Close the front of an actuator's tube round its sliding rod, and keep rain out to IP65 between -15 and +45 °C.

Datum: the rod's axis and the tube's front end face, with z into the tube. The tube has a 25.2 mm bore and a 28.4 mm round body. Four ribs of 2.8 mm radius stand on a 31 mm circle at 48, 132, 210 and 330°, with ports for ST2.9 screws. A flared channel, 20 mm wide at its floor and opening toward the axis by 17° on each side, reaches 20.5 mm below the axis. A 1 mm flat gasket seals this joint. The ports are open to the bore, so the cap's screws are set with sealant.

The rod is 20 mm across and slides 150 mm through an O-ring, 20 x 1.5. A separate plastic bush guides it. The bush's nose seats in a 22.5 mm bore, its shoulder rests at z 4.2, and a 2.2 x 6.5 screw holds its lug at 14.8 mm below the axis. Should a limit switch fail, the bush is pushed outward with 2,500 N.

Make 30,000 a year.

I mould it in glass-filled nylon, which takes the screws' pressure and needs no paint. A 3 mm plate follows the tube's outline with 0.4 mm of overhang. A 24.8 mm spigot centres it in the bore, and a land 0.8 mm high meets the tube's end, so the gasket is squeezed by 20% and no more.

The O-ring sits in a 22.4 mm bore: (22.4 - 20) / 2 = 1.2 mm for a 1.5 mm cord, again 20%. That bore is open toward the tube and the bush's nose closes it, so the mould needs no undercut. The front lip stays 0.3 mm clear of the rod on each side, so the rod bears only in the bush.

With a failed switch the lower two screws, whose height is nearer the axis, take 750 N each, about 48 MPa under their 5.5 mm heads. The bush then presses on a ring only 0.5 mm wide at the spigot's end, at some 60 MPa. That is the spot to test.

The model, in build123d:

```python
"""Front cap.

Z points into the tube from the plate's back face, which lies 0.8 mm in front of the tube's end: take 0.8 off a height here to get the brief's z.
"""

import math
from build123d import *

STROKE = 150
GASKET_GAP = 0.8
CORE_DRAFT = 3
MOULD_DRAFT = 0.6
MOULD_FILLET = 0.3
LEAD_IN = 0.3


def polar(radius, angle, centre=(0, 0)):
    return (centre[0] + radius * math.cos(math.radians(angle)), centre[1] + radius * math.sin(math.radians(angle)))


def slope(angle):
    return math.tan(math.radians(angle))


BASE_T = 6
TUBE_L = STROKE + 40
TUBE_R = 14.2
TUBE_AT = -BASE_T - GASKET_GAP
PORT_CIRCLE_R, PORT_ANGLES = 15.5, (48, 132, 210, 330)
PORTS = [polar(PORT_CIRCLE_R, a) for a in PORT_ANGLES]
RIB_R = 2.8
TAPPING_CLEAR = 3.2
CHANNEL_DEPTH, CHANNEL_W, CHANNEL_FLARE = 20.5, 20, 17
TUBE_SEAL_W, TUBE_LAND_Y = 1.2, -9.8  # each end of the tube seals along its outer edge
CAP_AT = TUBE_AT - TUBE_L - GASKET_GAP
CAP_T, CAP_OVERHANG, CAP_RING_D, CAP_RING_H = 3, 0.4, 24.6, 1.5
CAP_LIP_T, CAP_SPIGOT_L, CAP_SPIGOT_D, CAP_ROD_PLAY = 2, 5, 24.8, 0.7  # the lip stays clear of the rod, which bears in the bush
SEAL_GROOVE_D = 22.4
SEAL_GROOVE_W = 2
SEAL_AT = CAP_AT - CAP_T - CAP_RING_H + CAP_LIP_T
ROD_D = 20
BUSH_SCREW = (0, -14.8)
BUSH_SCREW_L = 6.5
BUSH_SCREW_CORE = 1.8
BUSH_LUG_W = 4.8


def laid(sketch, z, way=1):
    """The sketch's face at station z, looking along +Z or -Z."""
    face = sketch.faces()[0].moved(Location((0, 0, z)))
    return face if face.normal_at().Z * way > 0 else -face


def drafted(sketch, start, end, angle):
    """The sketch extruded from one station to another; it narrows by the draft angle."""
    face = laid(sketch, start, end - start)
    prism = Solid.extrude(face, (0, 0, end - start))
    return prism.draft([f for f in prism.faces() if abs(f.normal_at().Z) < 0.5], Plane(face), angle)


def creases(builder):
    """The corners of the outline in hand that are not rounded yet."""
    ends = [(e @ k, e % k) for e in builder.edges() for k in (0, 1)]
    ways = lambda v: [way for place, way in ends if (place - Vector(v)).length < 1e-5]
    return [v for v in builder.vertices() if abs(ways(v)[0].dot(ways(v)[1])) < 0.999]


def rims(part, z, *radii):
    """The circular edges at a station that have one of these radii."""
    circles = part.edges().filter_by(GeomType.CIRCLE).filter_by_position(Axis.Z, z - 0.01, z + 0.01)
    return [e for e in circles if any(abs(e.radius - r) < 0.01 for r in radii)]


def turned(*points):
    """A half section through (radius, z), to revolve about Z."""
    with BuildSketch(Plane.XZ) as section:
        with BuildLine():
            Polyline(*points, close=True)
        make_face()
    return section.sketch


def round_body(points, at=(0, 0)):
    """A bore or boss of that half section, standing at a place."""
    return Solid.revolve(turned(*points).face(), 360, Axis.Z).moved(Location(at))


def cone(d, start, end, draft, at=(0, 0)):
    """A boss or core pin, d across at its root, that narrows by its draft."""
    return round_body([(0, start), (d / 2, start), (d / 2 - abs(end - start) * slope(draft), end), (0, end)], at)


def seat(d, mouth, floor, at=(0, 0), lead_in=LEAD_IN):
    """A bore with a lead-in chamfer at its mouth."""
    way = math.copysign(1, floor - mouth)
    return round_body([(0, mouth), (d / 2 + lead_in, mouth), (d / 2, mouth + way * lead_in), (d / 2, floor), (0, floor)], at)


def channel_corners(inset, top):
    """The switch channel's flared section, inset from the tube's outside, up to a height."""
    floor = inset - CHANNEL_DEPTH
    half = lambda y: CHANNEL_W / 2 + (y + CHANNEL_DEPTH) * slope(CHANNEL_FLARE) - inset / math.cos(math.radians(CHANNEL_FLARE))
    return [(-half(floor), floor), (half(floor), floor), (half(top), top), (-half(top), top)]


def tube_outline(grow=0):
    with BuildSketch() as outline:
        Polygon(*channel_corners(-grow, PORTS[-1][1]), align=None)
        fillet(outline.vertices().group_by(Axis.Y)[0], 1.8 + grow)
        Circle(TUBE_R + grow)
        with Locations(*PORTS):
            Circle(RIB_R + grow)
        fillet(creases(outline), 0.6)
    return outline.sketch


def tube_land():
    """The land on the cap that the tube's end stands on, and that its gasket is slipped over"""
    with BuildSketch() as land:
        Polygon(*channel_corners(TUBE_SEAL_W, TUBE_LAND_Y), align=None)
        fillet(land.vertices(), 0.6)
        Circle(TUBE_R - TUBE_SEAL_W)
        fillet(creases(land), 0.8)
    return land.sketch


def cap_bore(z):
    """The radius of the cap's drafted bore, at a height above the cap's back face"""
    return SEAL_GROOVE_D / 2 + (z + CAP_AT - SEAL_AT - SEAL_GROOVE_W / 2) * slope(MOULD_DRAFT)


def bush_lug():
    """The outline of the bush's lug, and of the boss in the cap that it is screwed to"""
    with BuildSketch() as lug:
        with Locations(BUSH_SCREW):
            Circle(BUSH_LUG_W / 2)
            Rectangle(BUSH_LUG_W, -BUSH_SCREW[1] - SEAL_GROOVE_D / 2 - 0.6, align=(Align.CENTER, Align.MIN))
    return lug.sketch


def bush_screw_hole():
    return seat(BUSH_SCREW_CORE, CAP_SPIGOT_L, CAP_SPIGOT_L - BUSH_SCREW_L + 0.6, BUSH_SCREW)


front, floor = -CAP_T - CAP_RING_H, SEAL_AT - CAP_AT
with BuildPart() as cap:
    add(drafted(tube_outline(CAP_OVERHANG), 0, -CAP_T, 1))
    add(round_body([(0, -CAP_T), (CAP_RING_D / 2, -CAP_T), (CAP_RING_D / 2 - 0.5, front), (0, front)]))
    # The land sets the gasket's squeeze; the spigot pilots the tube, and holds the rod seal and the bush
    add(drafted(tube_land(), 0, GASKET_GAP, CORE_DRAFT))
    add(round_body([(0, GASKET_GAP), (CAP_SPIGOT_D / 2 + 0.05, GASKET_GAP), (CAP_SPIGOT_D / 2, CAP_SPIGOT_L - LEAD_IN), (CAP_SPIGOT_D / 2 - LEAD_IN, CAP_SPIGOT_L), (0, CAP_SPIGOT_L)]))
    mouth = [(cap_bore(CAP_SPIGOT_L) + LEAD_IN, CAP_SPIGOT_L), (cap_bore(CAP_SPIGOT_L - LEAD_IN), CAP_SPIGOT_L - LEAD_IN)]
    add(round_body([(0, CAP_SPIGOT_L), *mouth, (cap_bore(floor), floor), (0, floor)]), mode=Mode.SUBTRACT)
    add(cone(ROD_D + CAP_ROD_PLAY, floor, front, 1), mode=Mode.SUBTRACT)
    fillet([*rims(cap.part, -CAP_T, CAP_RING_D / 2), *rims(cap.part, floor, cap_bore(floor))], MOULD_FILLET)
    add(drafted(bush_lug(), GASKET_GAP, CAP_SPIGOT_L, MOULD_DRAFT))
    add(bush_screw_hole(), mode=Mode.SUBTRACT)
    with Locations(*PORTS):
        Hole(TAPPING_CLEAR / 2)

result = cap.part
```
